This part joins a gantry robot's ram box and cross drive to the guide blocks on the beam behind. Positions (across, up) are from the box's centre.

- Six blocks behind: across -272, -72, 73; up -16, -176. Each is 48 mm high, with M6 on 50 × 35.
- Hanging in front: 420 kg, 140 mm out.
- Box sides, 20 mm thick and 420 high, at ±119: M8 at ±59 and ±177, 8 mm dowels at ±140.
- Drive at (-272, -106): pinion 70 mm across, M8 at 0 and ±50 across, ±82 up. Oiling pinion: M10 at (-32, -101).
- Stop strikers at (-350, -108) and (88, -108): M8 at ±17, 10 mm dowel.
- Three M12 × 1 switches at -30, -2, 26, up 140.
- Cable passage round (5, 98).
- Cable post: upward edge at 32, M8 at -300 and -272.
- Switch bracket: lower edge, M6 at -7 and 17.
- M6 for sensor box (-70 and 66, 185), earth (-148, 170) and cable tie (76, -75).
- 30 a year.

Nearly everything bolts to this one plate, so flatness and hole positions matter most. It is S235, plasma-cut, then milled all round to 20 mm.

The 4.1 kN of weight shouldn't hang on M6 screws in shear. The milling leaves a rib on the back, 10 mm high and 3 mm deep, that rests on the three upper blocks. It also squares the plate to the rails.

The outline is 491 × 420 mm. A wing beside the box carries the drive, whose pinion passes a 90 mm hole. Above the wing the corner is cut away to form the edge for the cable post, with a 12 mm inner radius for the cutter. Cables pass a 200 × 36 mm slot.

The box screws go in from behind, the block screws from the front, all with sunk heads. The four box dowel holes are reamed together with the side plates on the squared box, so their spacing can't disagree.

CAD program (CadQuery, mm):

```python
"""Saddle. Seen from the front, about the middle of the box. It hangs on the upper blocks by the rib on its back."""

import math
import cadquery as cq

THICK = 20
PAD = 12
RIB_W, RIB_H = 10, 3  # reference edge for the guide blocks on the faced plates
PITCH = {5: 0.8, 6: 1, 8: 1.25, 10: 1.5, 12: 1.75, 16: 2, 20: 2.5}
CLEARANCE = {5: 5.5, 6: 6.6, 8: 9, 10: 11, 12: 13.5, 16: 17.5}
RECESS = {6: (11, 7), 8: (14, 9), 10: (18, 11)}  # counterbores for ISO 4762
PRESS = 0.02  # a dowel's tight hole is reamed so much under its size


def grid(dx, dy, x=0, y=0):
    return [(x + i * dx / 2, y + j * dy / 2) for i in (-1, 1) for j in (-1, 1)]


COLUMN_TOP = 1810
RUNWAY_H = 200
RUNWAY_Z = COLUMN_TOP + 2 * THICK
RUNWAY_TOP = RUNWAY_Z + RUNWAY_H
RAIL_30, RAIL_25 = (28, 26, 8, 80, 12), (23, 22, 6, 60, 9)
X_BLOCK, Y_BLOCK, Z_BLOCK = (RAIL_30, 45, 60, 93, 120, 60, 40, 70), (RAIL_25, 40, 48, 79, 105, 50, 35, 0), (RAIL_30, 45, 60, 70, 97, 40, 40, 0)
TOOTH_PITCH = 10
TEETH = 20
FELT_TEETH = 17
PINION_R, FELT_R = TEETH * TOOTH_PITCH / math.tau, FELT_TEETH * TOOTH_PITCH / math.tau
PINION_HOLE = 90
MOUNT_SCREWS = [(x, y) for x in (-50, 0, 50) for y in (-82, 82)]
STRIKER_SCREWS = [(0, -17), (0, 17)]
SWITCH_LANES = (-28, 0, 28)
HOLDER_SCREWS = [(0, -12), (0, 12)]
CARRIAGE_Z = RUNWAY_TOP + PAD + X_BLOCK[1]
SHOE_T = 37
BRIDGE = 200
BRIDGE_BOTTOM = CARRIAGE_Z + THICK + SHOE_T
BRIDGE_Z = BRIDGE_BOTTOM + BRIDGE / 2
Y_RAIL_Z = 80
Y_BLOCKS = (110, 310, 455)  # one pair under the drive, two astride the ram, for 30 000 h with 200 kg
Y_PINION = (110, BRIDGE_Z - 10)
Y_FELT = (Y_PINION[0] + 24 * TOOTH_PITCH, Y_PINION[1] + PINION_R - FELT_R)
Y_STRIKERS, Y_STOP_Z = (32, 470), BRIDGE_Z - 12
Y_SWITCH_Y = 387
BOX_SCREWS = [(-68, 0), (68, 0)]
RAM_Y = 380
RAM_W = 100
BOX_Z, BOX_H = 2360, 420
BOX_BOTTOM = BOX_Z - BOX_H / 2
STRIP_T = 4
BOX_Y, BOX_INNER = RAM_Y + STRIP_T / 2, RAM_W / 2 + PAD + Z_BLOCK[1] + STRIP_T / 2
BOX_HALF = BOX_INNER + THICK
BOX_FAR = BOX_Y + BOX_HALF
BOX_SCREW_Z, BOX_DOWEL_Z = (-177, -59, 59, 177), (-140, 140)
BOX_EDGE_SCREWS = [(side * (BOX_INNER + THICK / 2), z) for side in (-1, 1) for z in BOX_SCREW_Z]
BOX_DOWELS = [(side * (BOX_INNER + THICK / 2), z) for side in (-1, 1) for z in BOX_DOWEL_Z]
WING_START, WING_TOP, TOWER_START = 20, 2392, 202
WINDOW_Y, WINDOW_Z, WINDOW_L, WINDOW_H = 387, 2458, 200, 36
CARRIAGE_EARTH = (234, 2530)
SADDLE_TIE = (458, 2285)
Z_SWITCH_Z, CARRIAGE_BOX = 2500, (RAM_Y, 2545)
POST_FOOT_Y = 115
POST_FOOT_SCREWS = [(-33, 0), (-5, 0)]


def block_screws(block, x=0, y=0):
    return grid(block[5], block[6], x, y)


def moved(points, x, y):
    return [(u + x, v + y) for u, v in points]


def blind(body, face, points, d, depth):
    """A blind thread; the drill goes deeper and leaves its point."""
    core = round(d - PITCH[d] + 0.01, 1)
    floor = depth + 3
    tool = (
        cq.Workplane("XZ")
        .polyline([(0, 0), (d / 2, 0), (d / 2, -depth), (core / 2, -depth), (core / 2, -floor), (0, -floor - 0.3 * core)])
        .close()
        .revolve(360, (0, 0), (0, 1))
        .val()
    )
    return body.copyWorkplane(cq.Workplane(face)).pushPoints(points).cutEach(lambda loc: tool.moved(loc), True)


front = cq.Workplane("XY", origin=(-BOX_Y, -BOX_Z, THICK))
back = cq.Workplane(cq.Plane((0, 0, 0), (1, 0, 0), (0, 0, -1)))

wing, tower, ledge = WING_START - BOX_Y, TOWER_START - BOX_Y, WING_TOP - BOX_Z
plate = (
    cq.Workplane("XY")
    .polyline([(wing, -BOX_H / 2), (BOX_HALF, -BOX_H / 2), (BOX_HALF, BOX_H / 2), (tower, BOX_H / 2), (tower, ledge), (wing, ledge)])
    .close()
    .extrude(THICK)
    .edges(cq.selectors.NearestToPointSelector((tower, ledge, THICK / 2)))
    .fillet(12)  # the cutter's radius
)
rib = cq.Workplane("XY", origin=(wing, BRIDGE_Z + Y_RAIL_Z + Y_BLOCK[2] / 2 - BOX_Z, -RIB_H)).box(
    BOX_FAR - WING_START, RIB_W, RIB_H, centered=False
)

saddle = (
    plate.union(rib)
    .copyWorkplane(front)
    .moveTo(WINDOW_Y, WINDOW_Z)
    .slot2D(WINDOW_L, WINDOW_H)
    .cutThruAll()
    .pushPoints([Y_PINION])
    .hole(PINION_HOLE)
    .pushPoints([p for y in Y_BLOCKS for side in (-1, 1) for p in block_screws(Y_BLOCK, y, BRIDGE_Z + side * Y_RAIL_Z)])
    .cboreHole(CLEARANCE[6], *RECESS[6])
    .pushPoints([p for y in Y_STRIKERS for p in moved(STRIKER_SCREWS, y, Y_STOP_Z)])
    .cboreHole(CLEARANCE[8], *RECESS[8])
    .copyWorkplane(back)
    .pushPoints(BOX_EDGE_SCREWS)
    .cboreHole(CLEARANCE[8], *RECESS[8])
    .copyWorkplane(cq.Workplane("XY", origin=(0, 0, THICK)))
    .pushPoints(BOX_DOWELS)
    .hole(8)  # H7, reamed together with the side plates
    .copyWorkplane(front)
    .pushPoints([(y, Y_STOP_Z) for y in Y_STRIKERS])
    .hole(10 - PRESS)
    .pushPoints(moved(MOUNT_SCREWS, *Y_PINION))
    .hole(8)
    .pushPoints([Y_FELT])
    .hole(10)
    .pushPoints([(RAM_Y + lane, Z_SWITCH_Z) for lane in SWITCH_LANES])
    .hole(12)  # M12 x 1
    .pushPoints(moved(BOX_SCREWS, *CARRIAGE_BOX) + [CARRIAGE_EARTH, SADDLE_TIE])
    .hole(6)
)
saddle = blind(saddle, cq.Plane((Y_SWITCH_Y - BOX_Y, BOX_BOTTOM - BOX_Z, THICK / 2), (0, 0, 1), (0, -1, 0)), HOLDER_SCREWS, 6, 10)
saddle = blind(saddle, cq.Plane((POST_FOOT_Y - BOX_Y, ledge, THICK / 2), (1, 0, 0), (0, 1, 0)), POST_FOOT_SCREWS, 8, 15)

result = saddle
```
